- Closes the battery bay in the back of a toy robot and keeps the pack from rattling. 50,000 a year.
- Datum: middle of the bay, on the robot's flat back face. That face reaches 32.2 mm to each side, 48.4 mm up and 48.5 mm down.
- The bay's mouth is 53.1 mm wide and 74.5 mm high. At its lower end, the left side as seen from behind the robot (15.3 to 26.5 mm from the middle) runs on downward as a chute for the lead.
- The pack stands 0.8 mm proud of the face. A plug up to 4 mm high lies on it, inside the window of a 6 mm foam pad that should be squeezed by about a third.
- M2.5 threaded inserts sit on the centre line, 42.7 mm above and 42.8 mm below the datum, their mouths 4.5 mm under the face. Over each, a recess in the face, 4.9 mm wide and 0.65 mm deep, takes the screw's clip.
- EN IEC 62115: opened only with a tool, and the screws stay with the cover. The screws have 5 mm heads and a 4.5 mm clip on the shank.
- Visible part; the armour around it is silver.

Pack and plug reach 4.8 mm above the back face, so the door has to be a shallow tray. I mould it in ABS, 61 × 96 mm and 7 mm high with a 2 mm wall. That leaves 5 mm of room: the plug just clears, and the foam is pressed from 6 to 4.2 mm.

Each screw passes an 8.4 mm post with a 2.9 mm hole, and its head sits on a 1.8 mm floor. The 4.5 mm clip cannot follow through that hole, so a loosened screw stays in the door.

Three lips, 14 mm wide and 1.2 mm thick, reach 2 mm into the bay about 0.3 mm from its ends. They locate the door up and down before the screws bite; sideways they leave 4.5 mm, and there the screws set it. There are two at the top and one at the bottom, because the chute takes the other place. The outer edge is bevelled by 3 mm. Raised panels and two shallow grooves carry on the armour, and the door is painted silver.

The model, in CadQuery:

```python
"""Battery door. y points up, and the brief's datum lies at (0, 311.3, 0); the finished door rises from the back face along -z."""

import math
import cadquery as cq

CLEAR_D = 2.9
WELL_D = 8.4
HEAD_ROOM = 5.4
FLOOR = 1.8


def tan(degrees):
    return math.tan(math.radians(degrees))


def box(u0, u1, v0, v1, w0, w1):
    return cq.Workplane(origin=(u0, v0, w0)).box(u1 - u0, v1 - v0, w1 - w0, centered=False)


def post(at, d, w0, w1, draft=0.0):
    """A round boss, d across at w0, that widens upward by its draft."""
    high = w1 - w0
    return cq.Workplane(obj=cq.Solid.makeCone(d / 2, d / 2 + high * tan(draft), high, cq.Vector(*at, w0)))


def rib(u0, u1, v0, v1, w0, w1):
    """A rib that hangs from the wall at w1 down to w0, and widens upward."""
    grow = 2 * (w1 - w0) * tan(0.55)
    return (
        cq.Workplane(origin=((u0 + u1) / 2, (v0 + v1) / 2, w0))
        .rect(u1 - u0, v1 - v0)
        .workplane(offset=w1 - w0)
        .rect(u1 - u0 + grow, v1 - v0 + grow)
        .loft(ruled=True)
    )


PACK_V = 311.3
DOOR_W, DOOR_L, DOOR_R, DOOR_V = 61, 96, 4, 311
DOOR_HIGH, DOOR_SCREWS = 7, [(0, 268.5), (0, 354)]
DOOR_LIPS = [(8, 22, 1), (-22, -8, 1), (-22, -8, -1)]  # (u, u, end of the bay); they locate the door up and down


def door_form(t):
    """The door's drafted and bevelled block, inset by t."""
    high, bevel = DOOR_HIGH - t, 3 - 0.6 * t
    sections = []
    for w, more in [(0, 0), (high - bevel, 0), (high, bevel)]:
        inset = t + more + w * tan(1)
        section = (
            cq.Sketch()
            .rect(DOOR_W - 2 * inset, DOOR_L - 2 * inset)
            .vertices()
            .fillet(max(DOOR_R - inset, 0.2))
            .reset()
        )
        sections.append(section.moved(cq.Location((0, 0, w))))
    return cq.Workplane(origin=(0, DOOR_V, 0)).placeSketch(*sections).loft(ruled=True)


def door_half():
    panels = [(-26, -11, 333, 349), (-9, 9, 333, 349), (11, 26, 333, 349), (-24, -9, 298, 312), (9, 24, 298, 312), (-7, 7, 276, 292)]
    door = door_form(0)
    for panel in panels:
        door = door.union(box(*panel, DOOR_HIGH - 0.5, DOOR_HIGH + 0.9).edges("|Z").fillet(1))
    door = door.union(
        cq.Workplane(origin=(0, 0, DOOR_HIGH - 0.5))
        .polyline([(3, 298), (6.5, 324), (-6.5, 324), (-3, 298)])
        .close()
        .extrude(1.4)
    )
    for v in (294.5, 328):
        door = door.cut(box(-27, 27, v, v + 1, DOOR_HIGH - 0.5, 9))
    door = door.cut(door_form(2))

    # bosses and ribs end in the middle of the wall
    for u0, u1, end in DOOR_LIPS:
        v = PACK_V + end * 36.3
        door = door.union(rib(u0, u1, v - 0.6, v + 0.6, -2, DOOR_HIGH - 1))
    for at in DOOR_SCREWS:
        door = door.union(door_form(1).intersect(post(at, WELL_D, 0, 20, 0.55)))

    screw = (
        cq.Workplane("XZ")
        .polyline([(0, -1), (CLEAR_D / 2, -1), (CLEAR_D / 2, FLOOR), (HEAD_ROOM / 2, FLOOR), (HEAD_ROOM / 2 + 0.1, 10), (0, 10)])
        .close()
        .revolve(360, (0, 0), (0, 1))
    )
    for u, v in DOOR_SCREWS:
        door = door.cut(screw.translate((u, v, 0)))
    return door


part = door_half()

result = part.mirror("XY")
```
